- Lower jaw of a 600 V outdoor cable connector; 200,000 a year.
- Datum: bolt axis; x along the cables; depth below the open jaws' midplane.
- M8 x 80 bolt: 13 mm hexagon head, underside at depth 34.5. It pulls 11 kN, must not turn at 18 N m and needs insulation up to 14 mm above the midplane, where two rubber beads 9.8 mm apart rest.
- A 17 mm spanner holds the jaw.
- Cables to 17.5 mm at y ±14.5.
- Two 2 mm blades at x ±9, ends y ±19.8; backs at depth 24.5, stepping to 28.5 at y ±11 and sloping to 30.5 at ±4.
- Rubber seal: 25.4 x 42.6 mm, depth 16.5 to 20.5, sides tapered 5°; 4.2 mm ribs reach 2.2 deeper round the blades.
- Upper jaw: legs 6 mm wide from x ±17.8 outwards, rocking 17°. Its floor, 16.5 above the midplane, stops after 15.6 mm; a bar at y -21.5 to -24 lands at depth 7.
- A clip grips the front wall: 2.2 mm thick, outer face y -24.5, rim depth 10.5, free beyond x ±12.
- Rain must drain.

The jaw must insulate and carry 11 kN, so it is glass-filled polyamide, injection moulded round the bolt. The head bears on 96 mm2 and the eleven turns nearest to it on 170 mm2, which gives 41 MPa. A 17 mm hexagon stands 11 mm out of the back, surrounds the bolt's head and takes the spanner.

An 11.5 mm sleeve leaves at least 1.5 mm of plastic round the bolt. The blade slots are 2.14 mm wide at the mouth and narrow with draft, so they wedge the blades' backs.

Two posts rise 0.9 mm above the midplane and meet the upper floor after 15.6 mm. The front wall rises 3.5 mm over a 24 mm length to catch the bar, and leaves the rim free for the clip at both sides.

The forks for the legs are 6.4 mm wide but only 3 mm deep, with flared sides, so the legs can rock as well as slide. Two 7 x 3 mm drains pass through the floor. All of this pulls along the bolt.

CAD program (build123d, mm):

```python
"""Lower body."""

from functools import cache
from math import radians, sqrt, tan
from build123d import *

DRAFT, EDGE_R, CREASE_R = 0.5, 0.6, 1
LEAN = tan(radians(DRAFT))
AXIS_Z = 45.5  # depth of the hexagon's end; z is the depth below the rocking axis, which lies midway between the open jaws and about which the crown is arched
CABLE_Y, GROOVE_R, GROOVE_Z = 14.5, 9, 7.3  # grooves for cables to 4/0 AWG, 17.5 over the insulation
CROWN_R, CROWN_X, CROWN_Y, KNEE_X, KNEE_Z = 34.5, 10.5, 20.5, 13, 28
NOTCH_X, NOTCH_Y, NOTCH_Z, NOTCH_LEAN_X, NOTCH_LEAN_Y = 7.2, 14, 27.3, 0.4, 2.2
TRAY_Z, SEAT_X, SEAT_Y, SEAT_Z, SEAT_TAPER = 16.5, 12.7, 21.3, 20.5, 5  # floor, and the seal's seat in it
WELL_X, WELL_Y, ROOF_R = 6, 20, 30.5  # cored room between the blades
UPPER_Y = 28.5
LOWER_X, LOWER_Y, RIM_Z, BELT_Z, RIM_WALL = 17.3, 24.5, 10.5, 19, 2.2
BOSS_AF = 17  # for a 17 mm spanner
SLEEVE_D, SLEEVE_Z, WEB_W = 11.5, -14, 6  # insulates the bolt from the blades
LUG_L, LUG_W, LUG_H, LUG_FLARE, LUG_GAP = 2.2, 2.6, 3, 15, 6.4  # forks in which the legs slide and rock
POST_X, POST_T, POST_W, PARAPET_L, PARAPET_H = 15, 4.3, 10.4, 24, 3.5
DRAIN_Y, DRAIN_L, DRAIN_W = 10.5, 7, 3  # one in the floor of each half of the well
BLADE_X, BLADE_T, BLADE_Y, BLADE_R = 9, 2, 19.8, 0.5
WAIST_Y, WAIST_Z, HUMP_Y, HUMP_Z, BACK_Z = 4, 10, 11, 28.5, 24.5
BARB, BARB_Z = 0.4, 27
TEETH, TOOTH_PITCH, TOOTH_H, TOOTH_LAND, BITE_R = 3, 3.4, 4, 0.5, 12
SLOT_MOUTH, BLADE_GRIP = 2.14, 0.03  # the slot grips the blade's ends and wedges its hump, and the barbs bite into it
BITES = [(-CABLE_Y, 9.3), (CABLE_Y, 10)]
GLAND_T = 1
GLAND_DEPTH = 2.5
THREAD_D, PITCH, BOLT_L, HEX_AF, HEAD_H, HEX_CHAMFER = 8, 1.25, 80, 13, 5.3, 0.8
HEAD_Z, RECESS_D = 11, 11
TRAVEL = 15.6
STANDS = (Align.CENTER, Align.MIN)


def both_sides(half):
    """An outline that is symmetric about its second axis."""
    return [*half, *[(-u, v) for u, v in reversed(half)]]


def hexagon(across_flats, corner_r=0):
    with BuildSketch() as outline:
        RegularPolygon(across_flats / 2, 6, major_radius=False)
        if corner_r:
            fillet(outline.vertices(), corner_r)
    return outline.sketch


def tooth_tips(place, depth):
    """The tips of one group of teeth, on an arc that cradles the cable."""
    offsets = [(k - (TEETH - 1) / 2) * TOOTH_PITCH for k in range(TEETH)]
    return [(place + u, depth - BITE_R + sqrt(BITE_R**2 - u**2)) for u in offsets]


def blade_outline(plain=False):
    """A blade's corners and their radii: a group of wedge teeth for each cable, a deep waist between them, and a humped back with two barbs.
    The plain outline has neither gullets nor barbs."""
    groups, half = [], BLADE_Y - CABLE_Y
    for place, depth in BITES:
        tips = tooth_tips(place, depth)
        root = tips[0][1] + TOOTH_H
        corners = [(place - half, root, BLADE_R)]
        for (y, z), following in zip(tips, [*tips[1:], None]):
            corners += [(y - TOOTH_LAND / 2, z, 0), (y + TOOTH_LAND / 2, z, 0)]
            if following and not plain:
                corners.append((y + TOOTH_PITCH / 2, (z + following[1]) / 2 + TOOTH_H, BLADE_R))
        groups.append([*corners, (place + half, root, BLADE_R)])
    barb = [] if plain else [(HUMP_Y, BARB_Z - BARB / 2), (HUMP_Y + BARB, BARB_Z), (HUMP_Y, BARB_Z + 2 * BARB)]
    back = both_sides([(BLADE_Y, BACK_Z), (HUMP_Y, BACK_Z), *barb, (HUMP_Y, HUMP_Z), (WAIST_Y, ROOF_R)])
    waist = [(y, WAIST_Z, BLADE_R) for y in (-WAIST_Y, WAIST_Y)]
    return [*groups[0], *waist, *groups[1], *[(y, z, 0 if (abs(y), z) in barb else BLADE_R) for y, z in back]]


@cache
def blade_sketch(plain=False):
    with BuildSketch() as flat:
        Polygon(*[(y, z) for y, z, _ in blade_outline(plain)], align=None)
        for y, z, radius in blade_outline(plain):
            if radius:
                fillet(flat.vertices().sort_by_distance((y, z, 0))[0], radius)
    return flat.sketch


def jaw_back(side, end):
    """The solid back of a jaw: an arched crown with four notches, and the given slopes down its sides and ends."""
    crown_z = sqrt(CROWN_R**2 - CROWN_Y**2)
    with BuildPart() as notches:
        for z, lean_x, lean_y in ((NOTCH_Z, 0, 0), (CROWN_R, NOTCH_LEAN_X, NOTCH_LEAN_Y)):
            with BuildSketch(Plane.XY.offset(z)), Locations((NOTCH_X - lean_x, NOTCH_Y - lean_y)):
                Rectangle(CROWN_X, CROWN_Y, align=Align.MIN)
        loft(ruled=True)
        fillet(notches.edges() - notches.edges().group_by(Axis.Z)[-1], EDGE_R)
        mirror(about=Plane.YZ)
        mirror(about=Plane.XZ)
    with BuildPart() as back:
        with BuildSketch(Plane.YZ) as across:
            with BuildLine():
                ThreePointArc((-CROWN_Y, crown_z), (0, CROWN_R), (CROWN_Y, crown_z))
                Polyline(both_sides([(CROWN_Y, crown_z), *side]))
            make_face()
            fillet(across.vertices().sort_by(Axis.Y)[2:], CREASE_R)
        extrude(amount=UPPER_Y, both=True)
        with BuildSketch(Plane.XZ) as along:
            Polygon(*both_sides([*end[::-1], (KNEE_X, KNEE_Z), (CROWN_X, CROWN_R + 0.5)]), align=None)
            fillet(along.vertices().sort_by(Axis.Y)[2:-2], CREASE_R)
        extrude(amount=2 * UPPER_Y, both=True, mode=Mode.INTERSECT)
        fillet(back.edges().filter_by(Axis.X, reverse=True).filter_by(Axis.Y, reverse=True), EDGE_R)
        add(notches.part, mode=Mode.SUBTRACT)
        fillet(back.edges(Select.NEW), EDGE_R / 2)
    return back.part


def seal_base(gland_t, gland_h):
    """A seal's base with a gland round each blade, or the seat for it."""
    with BuildPart() as base:
        with BuildSketch(Plane.XY.offset(TRAY_Z)):
            RectangleRounded(2 * SEAT_X, 2 * SEAT_Y, CREASE_R)
        extrude(amount=SEAT_Z - TRAY_Z, taper=SEAT_TAPER)
        with BuildSketch(Plane.XY.offset(SEAT_Z)), GridLocations(2 * BLADE_X, 0, 2, 1):
            RectangleRounded(BLADE_T + 2 * gland_t, 2 * (BLADE_Y + gland_t), gland_t)
        extrude(amount=gland_h, taper=DRAFT)
    return base.part


@cache
def jaw_hollow():
    """What both jaws have inside: the seal's seat, the well, two blade slots and the cable grooves."""
    with BuildPart() as well:
        with BuildSketch(Plane.XY.offset(SEAT_Z)):
            RectangleRounded(2 * WELL_X, 2 * WELL_Y, CREASE_R)
        extrude(amount=CROWN_R - SEAT_Z, taper=DRAFT)
        Cylinder(ROOF_R, 2 * SEAT_X, rotation=(0, 90, 0), mode=Mode.INTERSECT)
    with BuildPart() as slots:
        with BuildSketch(Plane.XY.offset(SEAT_Z)), GridLocations(2 * BLADE_X, 0, 2, 1):
            Rectangle(SLOT_MOUTH, 2 * SEAT_Y)
        extrude(amount=CROWN_R - SEAT_Z, taper=DRAFT)
        with BuildSketch(Plane.YZ):
            add(blade_sketch(plain=True))
            offset(amount=-BLADE_GRIP)
        extrude(amount=SEAT_X, both=True, mode=Mode.INTERSECT)
    with BuildPart() as hollow:
        add([seal_base(GLAND_T, GLAND_DEPTH), well.part, slots.part])
        with BuildSketch(Plane.YZ):
            with Locations((-CABLE_Y, GROOVE_Z), (CABLE_Y, GROOVE_Z)):
                Circle(GROOVE_R)
            # the tap's groove spares the front wall
            with Locations(Location((RIM_WALL - LOWER_Y, RIM_Z), -DRAFT)):
                Rectangle(RIM_WALL, 4 * GROOVE_R, align=(Align.MAX, Align.CENTER), mode=Mode.SUBTRACT)
        extrude(amount=2 * UPPER_Y, both=True)
    return hollow.part


def lower_hollow():
    """The trough of the lower body."""
    with BuildPart() as hollow:
        with BuildSketch(Plane.XY.offset(RIM_Z)):
            RectangleRounded(2 * (LOWER_X - RIM_WALL), 2 * (LOWER_Y - RIM_WALL), CREASE_R)
        extrude(amount=TRAY_Z - RIM_Z, taper=DRAFT)
        add(jaw_hollow())
    return hollow.part


def chamfered_hexagon(height):
    """A bolt's head or a nut's blank."""
    flat, corner = HEX_AF / 2, HEX_AF / sqrt(3)
    with BuildPart() as blank:
        extrude(hexagon(HEX_AF), amount=height)
        with BuildSketch(Plane.XZ):
            Polygon((0, 0), (flat, 0), (corner, HEX_CHAMFER), (corner, height - HEX_CHAMFER), (flat, height), (0, height), align=None)
        revolve(axis=Axis.Z, mode=Mode.INTERSECT)
    return blank.part


def make_bolt():
    with BuildPart() as bolt:
        add(chamfered_hexagon(HEAD_H))
        Cylinder(THREAD_D / 2, BOLT_L, align=(Align.CENTER, Align.CENTER, Align.MAX))
        chamfer(bolt.edges().sort_by(Axis.Z)[0], PITCH / 2)
    return bolt.part


lean, root_z, head_z = (BELT_Z - RIM_Z) * LEAN, ROOF_R + 1, AXIS_Z - HEAD_Z
with BuildPart() as body:
    add(jaw_back([(LOWER_Y - lean, BELT_Z), (LOWER_Y, RIM_Z)], [(LOWER_X - lean, BELT_Z), (LOWER_X, RIM_Z)]))
    with BuildSketch(Plane.XY.offset(root_z)):
        add(hexagon(BOSS_AF, CREASE_R))
    extrude(amount=AXIS_Z - root_z, taper=DRAFT)
    fillet(body.edges().group_by(Axis.Z)[-1], EDGE_R)
    with BuildSketch(Plane.XY.offset(RIM_Z)), GridLocations(2 * LOWER_X, LUG_GAP + LUG_W, 2, 2):
        Rectangle(2 * LUG_L, LUG_W)
    extrude(amount=LUG_H, taper=LUG_FLARE)
    add(lower_hollow(), mode=Mode.SUBTRACT)
    # the bolt's sleeve with its web, the stop posts and the parapet
    with BuildSketch(Plane.XZ):
        Polygon((0, SLEEVE_Z), *[(SLEEVE_D / 2 + (z - RIM_Z) * LEAN, z) for z in (SLEEVE_Z, root_z)], (0, root_z), align=None)
    revolve(axis=Axis.Z)
    with BuildSketch(Plane.XY.offset(root_z)):
        Rectangle(2 * WELL_X + GLAND_T, WEB_W)
    extrude(amount=root_z - SEAT_Z, dir=(0, 0, -1), taper=2 * DRAFT)
    with BuildSketch(Plane.XY.offset(TRAY_Z)), GridLocations(2 * POST_X, 0, 2, 1):
        RectangleRounded(POST_T, POST_W, CREASE_R)
    extrude(amount=2 * TRAY_Z - TRAVEL, dir=(0, 0, -1), taper=DRAFT)
    with BuildSketch(Plane.XY.offset(RIM_Z)), Locations((0, -LOWER_Y)):
        Rectangle(PARAPET_L, RIM_WALL, align=STANDS)
    extrude(amount=PARAPET_H, dir=(0, 0, -1), taper=DRAFT)
    # drains
    with BuildSketch(Plane.XY.offset(SEAT_Z)), GridLocations(0, 2 * DRAIN_Y, 1, 2):
        SlotOverall(DRAIN_L, DRAIN_W)
    extrude(amount=CROWN_R - SEAT_Z, taper=-DRAFT, mode=Mode.SUBTRACT)
    # room of the bolt, and of the pin that its head stands on in the mould
    with Locations((0, 0, head_z)):
        add(make_bolt(), mode=Mode.SUBTRACT)
    with BuildSketch(Plane.XY.offset(head_z + HEAD_H)):
        Circle(RECESS_D / 2)
    extrude(amount=HEAD_Z - HEAD_H, taper=-DRAFT, mode=Mode.SUBTRACT)

result = body.part
```
